To lift the pencil off a test panel, the operator turns a vertical screw that presses down the tail of a pivoted arm. It must hold the arm up with no hand on it.
- Datum: the tail's top face with the arm level. The tail is anodised aluminium and is pressed 27 mm behind the pivot.
- Bracket: M8 thread, right through, from 60 to 72 mm above the datum.
- Knob: sits above the bracket and takes 14 mm of M8 thread.
- Travel: 9.5 mm down, which tilts the arm 22°, and at least 3 mm up, so that the screw stands clear during a test. It must not come out upward.
- Load: 9.8 N of weights, 143 mm ahead of the pivot, gives 9.8 x 143/27 = 52 N.
- About 50 lifts a day for ten years; wiped with alcohol, oiled monthly.
- 300 needed yearly.

The length is a sum: 60 mm to the bracket, 12 mm through it, 9.5 mm of travel and 14 mm in the knob make 95.5 mm. It is turned from stainless steel 303, which stands up to alcohol.

The M8 thread has a lead angle of about 3°, so the arm can't drive it back. One turn lifts the weights by 1.25 x 143/27 = 6.6 mm.

The lower 52 mm is thicker than the thread, 9 mm, with a taper at its top. The taper meets the bracket after 8 mm of upward travel, so the screw stays captive.

The tail tilts and slides under the tip, where a sharp edge would score the anodising. A 3 mm radius leaves a 3 mm flat for the level arm and a round edge for the tilted one. At 22°, slope and friction push the tip sideways with about 52 x (tan 22° + 0.2) = 31 N, 69.5 mm below the bracket. This bends the thread's 6.5 mm core to about 80 MPa.

CAD program (build123d, mm):

```python
"""Stop screw. Origin at the tip, which presses the beam's tail down."""

from build123d import *

STOP_D = 8
STOP_L = 95.5
STOP_TIP_R = 3
STOP_SHANK_D, STOP_SHANK_L, STOP_TAPER = 9, 52, 2.5  # its taper meets the bracket, and keeps the screw captive
STOP_BEVEL = 0.8


def turn(*outline):
    """Revolves an outline of (diameter, z) corners about z."""
    with BuildSketch(Plane.XZ) as half:
        Polygon(*[(d / 2, z) for d, z in outline], align=None)
    revolve(half.sketch, Axis.Z)


with BuildPart() as screw:
    turn((0, 0), (STOP_SHANK_D, 0), (STOP_SHANK_D, STOP_SHANK_L - STOP_TAPER), (STOP_D, STOP_SHANK_L),
         (STOP_D, STOP_L - STOP_BEVEL), (STOP_D - 2 * STOP_BEVEL, STOP_L), (0, STOP_L))
    fillet(screw.edges().sort_by(Axis.Z)[0], STOP_TIP_R)

result = screw.part
```
